A survey antenna has to stand clear above the roof of a field robot, on a steel foot. Design the piece between foot and antenna.

- The foot's top is a flat steel plate, 4 mm thick, to which the piece is welded. Heights count from it.
- The antenna has a 5/8-11 UNC socket, 20 mm deep, in a flat underside. It weighs 0.44 kg.
- Its connector and hanging dust cap reach 41 mm below that underside, and a hand must get at them: seat the antenna at least 70 mm up.
- A branch or a hand may knock the antenna with 100 N, 32 mm above its underside.
- Rain and dust; painted with the frame.
- Two a year.

A turned bar does it in one piece: a 20 mm shank of S235 with the 5/8-11 thread cut on its end. The shank is 81 mm high, which leaves 40 mm below the hanging cap.

The stud is 16 mm long in a 20 mm socket, so the antenna seats on the shoulder before the thread bottoms. That shoulder is a ring about 2 mm wide round the thread. A relief of 12.8 mm diameter, 4 mm long, lets the thread run out, so the antenna pulls down flat.

The knock gives 100 N x 113 mm = 11.3 N m at the foot, or 14 MPa in the shank. In the relief it is 3.2 N m on 206 mm³, about 16 MPa. Both are small for mild steel. The tip has a 1.5 mm chamfer to start the thread.

CAD program (CadQuery, mm):

```python
"""Antenna mast."""

import cadquery as cq

MAST_D = 20
MAST_H = 81
MAST_STUD = 16
UNC_D = 15.875

# A half section (radius, z), revolved about z.
MAST = [
    (0, 0),
    (MAST_D / 2, 0),
    (MAST_D / 2, MAST_H),
    (6.4, MAST_H),
    (6.4, MAST_H + 4),
    (UNC_D / 2, MAST_H + 4),
    (UNC_D / 2, MAST_H + MAST_STUD - 1.5),
    (UNC_D / 2 - 1.5, MAST_H + MAST_STUD),
    (0, MAST_H + MAST_STUD),
]

result = cq.Workplane("XZ").polyline(MAST).close().revolve(360, (0, 0), (0, 1))
```
